This part closes two empty units at the front of a 19-inch rack, against warm air and hands. Its rear face is clamped to two rails by four screws.

Positions are from the part's middle:

- Rail holes: columns at ±232.55 mm, each varying by 0.4 mm; rows at ±6.35, ±22.225 and ±38.1 mm. Some rails have only the ±22.225 mm rows, others only the rest.
- Screws: 4.83 to 6 mm shanks. Teeth under their heads must reach conductive metal if the part is metal.
- Rails start at ±225 mm; the area between them must be closed when the part is centred.
- Width 482.6 ± 0.5 mm; finished height 88.1 mm at most, as neighbours sit above and below.
- A 30 N palm push at the middle leaves no set and bows it 15 mm at most.
- Mass 0.6 kg at most.
- Indoor use, white, handled bare-handed, no rust.
- 20,000 a year.

The push decides the thickness. In 1.5 mm DC01 steel, with the ends free to turn at the screw columns, 30 N gives 106 MPa against a yield of at least 140 MPa, and a 12.1 mm bow. At 1.2 mm the stress would be 166 MPa; at 2.0 mm the plate would weigh 0.65 kg.

At this volume a die pays: it pierces and parts the plate from coil slit to 87.8 mm. The 0.3 mm left below the height limit covers slitting scatter and white powder coat on both edges.

Eight oblong holes, 10.2 × 7.1 mm, cover the outer rail holes and take up the column scatter. Four slots, 15 mm deep, cover the middle ones. They open at the ends, so the parting punch cuts them too, and they stop 1.3 mm short of the clear opening. The narrowest web is 2.25 mm, 1.5 thicknesses. Corners and slot mouths have 0.8 mm radii, which spare hands sharp points at the corners and the die sharp corners at the mouths.

The part in FreeCAD (millimetres):

```python
"""Panel. The plate lies flat about its middle, with its rear face on z = 0."""

import FreeCAD as App
import Part
from FreeCAD import Vector

UNITS = 2
UNIT = 44.45
WIDTH = 482.6
SEAM = 0.8                  # least gap to the neighbouring panel
COLUMN_PITCH = 465.1        # between the hole columns of the two rails
HOLE_PITCH = 31.75          # between the outer rail holes of one unit
THICKNESS = 1.5             # 1.6 with its coat
FACE_HEIGHT = UNITS * UNIT - SEAM   # the most that the standard allows
ALLOWANCE = 0.3             # for two coats of up to 0.08 and the slit coil's scatter of 0.1
HEIGHT = FACE_HEIGHT - ALLOWANCE
CORNER_RADIUS = 0.8
OPENING_WIDTH = 7.1
HOLE_LENGTH = 10.2          # takes up the scatter of the rails' spacing
SLOT_DEPTH = 15             # from the panel's end

hole_points = [
    (x, (unit - (UNITS - 1) / 2) * UNIT + y)
    for x in (-COLUMN_PITCH / 2, COLUMN_PITCH / 2)
    for unit in range(UNITS)
    for y in (-HOLE_PITCH / 2, HOLE_PITCH / 2)
]
slot_points = [
    (x, (unit - (UNITS - 1) / 2) * UNIT)
    for x in (-WIDTH / 2, WIDTH / 2)
    for unit in range(UNITS)
]


def oblong(x, y, length):
    """Cutter with round ends, lying along X about (x, y)."""
    r = OPENING_WIDTH / 2
    d = length / 2 - r
    a = Vector(x - d, y - r, 0)
    b = Vector(x + d, y - r, 0)
    c = Vector(x + d, y + r, 0)
    e = Vector(x - d, y + r, 0)
    outline = Part.Wire([
        Part.LineSegment(a, b).toShape(),
        Part.Arc(b, Vector(x + length / 2, y, 0), c).toShape(),
        Part.LineSegment(c, e).toShape(),
        Part.Arc(e, Vector(x - length / 2, y, 0), a).toShape(),
    ])
    return Part.Face(outline).extrude(Vector(0, 0, THICKNESS))


def is_end_corner(edge):
    """True for the upright edges in the panel's two end faces."""
    first, last = edge.Vertexes[0], edge.Vertexes[-1]
    return (
        abs(first.Z - last.Z) > 1e-6
        and all(abs(abs(v.X) - WIDTH / 2) < 1e-6 for v in (first, last))
    )


panel = Part.makeBox(WIDTH, HEIGHT, THICKNESS, Vector(-WIDTH / 2, -HEIGHT / 2, 0))

# an open slot in each end, over the middle rail hole of each unit
for x, y in slot_points:
    panel = panel.cut(oblong(x, y, 2 * SLOT_DEPTH))

# the panel's corners and the mouths of the slots
panel = panel.makeFillet(CORNER_RADIUS, [e for e in panel.Edges if is_end_corner(e)])

# oblong holes over the outer rail holes of each unit
for x, y in hole_points:
    panel = panel.cut(oblong(x, y, HOLE_LENGTH))

result = panel
Part.show(result)
```
